At the end of each drone arm one piece holds the motor, houses its controller and takes the controller's heat; 12,000 are needed a year. With the datum where the motor's upright axis meets the arm's axis, a 35 mm carbon tube arrives level, drilled upright for a 3 mm pin 61 mm inboard, and ends 52 mm short; the motor's foot, 81.9 mm across, sits 2 mm above with four M4 threads 34.5 mm out on the diagonals, and the 77 mm controller disc, notched 14 mm wide on the diagonals to 27.5 mm from its middle, lies 14 mm below, held by M3 screws 33 mm to either side, with its hot transistors over a 20 x 32 mm patch centred 18 mm outboard. A cap closes over the tube with M3 screws 74 and 85 mm inboard, ±23 mm across, a spray-rod holder hangs below on two M3 screws 16 mm to either side, a navigation lamp with a 25.4 x 14.4 mm foot and a 6 mm spigot is glued on below, 46 mm inboard, two 4.3 mm supply leads and a 2.5 mm signal lead come through the tube, silicone potting covers the controller board up to 7 mm below the datum, lift is 147 N, motor torque 5 N m, and spray and wash water reach everything.

Heat, stiffness and 12,000 pieces a year point to an aluminium die casting. It is a cup 86 mm across with a 2.4 mm floor and 2° of draft, and a tube clamp grows from its side.

The tube enters 40 mm. The inner 15 mm is a closed ring with a hole for a 3 mm pin, which stops the tube turning. The outer 25 mm is a half jaw that the cap closes, so the grip doesn't depend on a tight bore. Lift bends the tube at the jaw's mouth with 147 x 0.092 = 13.5 N m.

The floor rises under the transistors to 1.3 mm below the board, which leaves room for a squeezed thermal pad. Motor screws come from below through deep wells. The 82 mm pilot, the tube's bore and the small holes are machined, and the casting is painted, except in the pilot, the bore and the threads. The bore has only 0.04 mm of play, no room for paint, and bare aluminium against carbon corrodes in spray. So the tube's last 40 mm and its cut end are coated with polysulphide sealant and go in wet, and so does the pin, which joins carbon to aluminium where water stands. The cap is screwed down before the sealant sets, and what squeezes out is smoothed over the joint's edges. Carbon may still touch metal where the jaw grips, but the sealant keeps water from the spot. Two drain holes let water out near the tube's end; a wire pushed up each clears it of sealant. They sit 35° to either side of the lowest line, where the lamp is, so about 2 mm of water stays in the bore until the arm is tipped.

The model, in build123d:

```python
"""Motor mount. Cup for the controller, with the lower jaw of the tube clamp."""

import functools
import math
from build123d import *

DRAFT = 1  # default for post and bar; every call below gives its own
DIE_DRAFT = 2
CLEAR = {3: 3.4, 4: 4.5}  # clearance holes, ISO 273 medium
MOTOR_R = 650
PIVOT_R = 300
TUBE_PINS = (96, 289)  # pins through the tube, measured from the arm's hinge; the second is this mount's
TUBE_D, TUBE_BORE, TUBE_FROM, TUBE_L = 35, 32, 68, 230
MOUNT_D, MOUNT_BOTTOM, MOUNT_TOP, MOUNT_WALL, MOUNT_STEP = 86, -20, 8, 2.4, 1.5
TUBE_END = PIVOT_R + TUBE_FROM + TUBE_L - MOTOR_R
JAW_FROM = -92
JAW_TO = -67
JAW_R = 19.7
JAW_LUG = 6
JAW_GAP = 0.15  # half of the slit: the tips of ear and lug meet once the tube is gripped
JAW_BORE = TUBE_D + 0.04  # left unpainted; the tube goes in wet with sealant
JAW_SCREWS = [(x, s * 23) for x in (-85, -74) for s in (-1, 1)]
CARRIER_Z = 2
CARRIER_D = 82
MOTOR_SCREW_R, MOTOR_SCREW_SEAT = 34.5, -2
CONTROLLER_Z = -14
CONTROLLER_SCREWS = ((0, 33), (0, -33))
THERMAL_PAD, THERMAL_PAD_X, THERMAL_PAD_SQUEEZED = (20, 32, 1.5), 18, 1.3
PEDESTAL_Z = CONTROLLER_Z - THERMAL_PAD_SQUEEZED  # the floor rises under the bridge and takes its heat
WEIR_X, WEIR_Z = -42, -7  # the cup is potted up to the weir in its cable way
NAV_LAMP_X, MOUNT_PIN_X = -46, PIVOT_R + TUBE_PINS[1] - MOTOR_R
DRAINS = [Pos(NAV_LAMP_X - 1, 0) * Rot(180 + s * 35, 0, 0) * Pos(0, 0, JAW_R - 0.5) for s in (-1, 1)]  # for what runs off the potting or down the tube
HOLDER_SCREW_Y = 16


def tan(degrees):
    return math.tan(math.radians(degrees))


def heading(bearing, rise=0):
    """A unit vector: bearing from +x about z, rise above the level."""
    return Vector(1, 0, 0).rotate(Axis.Y, -rise).rotate(Axis.Z, bearing)


def post(d, root, tip, draft=DRAFT):
    """A boss or core pin along z, d across at its tip and wider at its root."""
    h = abs(tip - root)
    return Solid.make_cone(d / 2 + h * tan(draft), d / 2, h, Plane((0, 0, root), x_dir=(1, 0, 0), z_dir=(0, 0, tip - root)))


def bar(length, width, root, tip, corner=0, draft=DRAFT):
    """A rib or pad standing along z, length by width at its tip and wider at its root."""
    more = abs(tip - root) * tan(draft)
    with BuildPart() as rib:
        with BuildSketch(Plane((0, 0, root), x_dir=(1, 0, 0), z_dir=(0, 0, tip - root))) as outline:
            Rectangle(length + 2 * more, width + 2 * more)
            if corner:
                fillet(outline.vertices(), corner + more)
        extrude(amount=abs(tip - root), taper=draft)
    return rib.part.solid()


def rod(d, start, end, d_end=None):
    """A cylinder or cone between two points."""
    way = Vector(end) - Vector(start)
    plane = Plane(start, z_dir=way)
    return Solid.make_cone(d / 2, d_end / 2, way.length, plane) if d_end else Solid.make_cylinder(d / 2, way.length, plane)


def along_x(d, x0, x1, d_end=None):
    return rod(d, (x0, 0, 0), (x1, 0, 0), d_end)


def turned(*profile):
    """A body of revolution about z from (diameter, z) corners."""
    return Solid.revolve(Face(Wire.make_polygon([(d / 2, 0, z) for d, z in profile])), 360, Axis.Z)


MOTOR_SCREWS = [tuple(heading(45 + 90 * k) * MOTOR_SCREW_R)[:2] for k in range(4)]
HOLDER_SCREWS = [(0, s * HOLDER_SCREW_Y) for s in (-1, 1)]


def mount_room():
    """The controller's room in the motor mount, round its bosses"""
    floor = MOUNT_BOTTOM + MOUNT_WALL
    with BuildPart() as room:
        add(post(MOUNT_D - 6.6, MOUNT_TOP + 1, floor, DIE_DRAFT))
        fillet(room.edges().sort_by(Axis.Z)[0], 2)
        with PolarLocations(MOTOR_SCREW_R + 4, 4, 45):
            add(bar(20, 12, floor - 1, CARRIER_Z + 0.5, 5.9, DIE_DRAFT), mode=Mode.SUBTRACT)
        with Locations(*CONTROLLER_SCREWS):
            add(post(7, floor - 1, CONTROLLER_Z, 4), mode=Mode.SUBTRACT)
        with Locations(*HOLDER_SCREWS):
            add(post(7, floor - 1, CONTROLLER_Z - 1, 4), mode=Mode.SUBTRACT)
        with Locations((THERMAL_PAD_X, 0)):
            add(bar(*THERMAL_PAD[:2], floor - 1, PEDESTAL_Z, 3, 8), mode=Mode.SUBTRACT)
    return room.part


def mount_core():
    """The tube's bore as cast, and the cable way that leads on over the weir."""
    with BuildPart() as core:
        add(along_x(TUBE_BORE, TUBE_END, -30, TUBE_BORE - 1.6))
        split(bisect_by=Plane((TUBE_END, 0, 1), z_dir=heading(0, 90 - DIE_DRAFT)), keep=Keep.BOTTOM)
        with BuildSketch(Plane.XZ):
            Polygon((WEIR_X, WEIR_Z), (WEIR_X, MOUNT_BOTTOM), (0, MOUNT_BOTTOM), (0, WEIR_Z - WEIR_X * tan(DIE_DRAFT)), align=None)
        extrude(amount=TUBE_BORE, both=True, mode=Mode.SUBTRACT)
        add(along_x(TUBE_D - 0.5, JAW_FROM, TUBE_END, TUBE_D - 2.6))
    return core.part


def screw_wells():
    return [Pos(x, y) * post(7.6, MOUNT_BOTTOM, MOTOR_SCREW_SEAT, DIE_DRAFT) for x, y in MOTOR_SCREWS]


@functools.cache
def mount_casting():
    step = MOUNT_BOTTOM + MOUNT_STEP
    with BuildPart() as mount:
        add(turned((0, step), (MOUNT_D - 1.2, step), (MOUNT_D, 0), (MOUNT_D - 0.5, MOUNT_TOP), (0, MOUNT_TOP)))
        fillet(mount.edges().sort_by(Axis.Z)[0], 1.2)
        add(post(MOUNT_D - 6, step, MOUNT_BOTTOM, 20))
        with BuildPart():
            add(along_x(2 * JAW_R, JAW_TO, TUBE_END + 3))
            for x, bearing in ((JAW_TO, 0), (TUBE_END + 3, 180)):
                split(bisect_by=Plane((x, 0, 0), z_dir=heading(bearing, -DIE_DRAFT)))
        add(along_x(2 * JAW_R - 1, TUBE_END, -30).split(Plane.XY.offset(3.5), Keep.BOTTOM))
        add(along_x(2 * JAW_R, JAW_FROM, JAW_TO).split(Plane.XY.offset(-JAW_GAP), Keep.BOTTOM))
        split(bisect_by=Plane((JAW_FROM + 0.01, 0, 0), z_dir=heading(0, DIE_DRAFT)))
        with Locations(((JAW_FROM + JAW_TO) / 2, 0)):
            add(bar(19, 54, -JAW_GAP, -JAW_GAP - JAW_LUG, 3.9, DIE_DRAFT))
        with Locations((NAV_LAMP_X, 0)):
            add(bar(25, 14, -14, MOUNT_BOTTOM - 0.5, 6, 4))
        add([mount_room(), mount_core(), *screw_wells()], mode=Mode.SUBTRACT)
    return mount.part


with BuildPart() as mount:
    add(mount_casting())
    add(along_x(JAW_BORE, JAW_FROM - 1, TUBE_END), mode=Mode.SUBTRACT)
    add(rod(CARRIER_D, (0, 0, CARRIER_Z), (0, 0, MOUNT_TOP + 1)), mode=Mode.SUBTRACT)  # pilot for the stator carrier
    with Locations(*[(x, y, 0) for x, y in MOTOR_SCREWS]):
        Hole(CLEAR[4] / 2, 5)
    with Locations(*JAW_SCREWS, *CONTROLLER_SCREWS, *HOLDER_SCREWS):
        Hole(1.5)  # tapped M3
    with Locations((MOUNT_PIN_X, 0)):
        Hole(1.5)
    with Locations(*DRAINS):
        Hole(1.5, 5)
    with Locations((NAV_LAMP_X, 0, MOUNT_BOTTOM)):
        Hole(3, 8)

result = mount.part
```
